Pruning shears are pushed open by a spring. This part keeps them shut in a pocket. It hinges on the tail of the upper handle and holds the tail of the lower one. Datum: the hinge axis; X toward the jaws, Y up, in mm.

- Upper tail: 13.1 wide over its paint, walls 2 thick, with a 2.3 hole in each, countersunk to 4.2 at 90°. Nothing passes between the walls.
- Lower tail: 12.3 wide over its paint. Its underside runs through (0.7, -33.2), (5.2, -31.3), (8.7, -29.5) and (15.7, -26.7).
- Squeezing the handles lifts the lower tail by about 2 mm per degree; 1.5° is available. The part must come free within that, and not without it.
- The spring pulls on it with about 6 N.
- It is fitted last, over finished handles, without tools that mark the paint.
- It gets wet and is handled with bare fingers. 100,000 a year.

A part that snaps over finished ears and lives in the wet suggests spring wire: 2 mm stainless 301, bent in one pass on a wire former, with no joint and no coating.

Two legs, 15.1 mm apart between centres, lie against the ears and clear the narrower lower tail. Their ends turn in by 4.3 mm, which takes them through the 2 mm walls with about 1.2 mm to spare. The bends have a 2.5 mm centreline radius and sit in the countersinks.

The legs run 25 mm down and forward, then crank back into a half-round loop. The loop's inside lies 30.9 mm from the hinge. The lower tail's underside is 30.8 mm away at that spot, over its paint, but 33.2 mm at its end. So the loop can't slide off backward until a squeeze of about 1.1° lifts the tail by the missing 2.3 mm.

The model, in CadQuery:

```python
"""Latch."""

from math import cos, radians, sin, tan
import cadquery as cq

PAINT = 0.06
TAIL_W = 13
LATCH_WIRE, LEG, LEG_ANGLE, LOOP, LOOP_ANGLE = 2, 25, -61.5, 9.2, -109
LATCH_W, LATCH_END, LATCH_BEND_R = TAIL_W + 2 * PAINT + LATCH_WIRE, 4.3, 2.5  # the legs lie on the ears, the bends in their countersinks


def polar(radius, angle, centre=(0, 0)):
    return centre[0] + radius * cos(radians(angle)), centre[1] + radius * sin(radians(angle))


knee, half = polar(LEG, LEG_ANGLE), LATCH_W / 2
foot = polar(LOOP - half, LOOP_ANGLE, knee)
setback = LATCH_BEND_R * tan(radians(LEG_ANGLE - LOOP_ANGLE) / 2)  # from the knee to the ends of its bend

side = [
    (0, 0, half - LATCH_END),
    (0, 0, half - LATCH_BEND_R),
    (*polar(LATCH_BEND_R, LEG_ANGLE), half),
    (*polar(LEG - setback, LEG_ANGLE), half),
    (*polar(setback, LOOP_ANGLE, knee), half),
    (*foot, half),
]
points = [cq.Vector(*p) for p in side + [(x, y, -z) for x, y, z in reversed(side)]]

# straight lengths and tangent bends take turns along the wire
edges = []
for i in range(len(points) - 1):
    if i % 2 == 0:
        edges.append(cq.Edge.makeLine(points[i], points[i + 1]))
    else:
        edges.append(cq.Edge.makeTangentArc(points[i], points[i] - points[i - 1], points[i + 1]))
path = cq.Wire.assembleEdges(edges)

result = (
    cq.Workplane("XY", origin=(0, 0, half - LATCH_END))
    .circle(LATCH_WIRE / 2)
    .sweep(path)
)
```
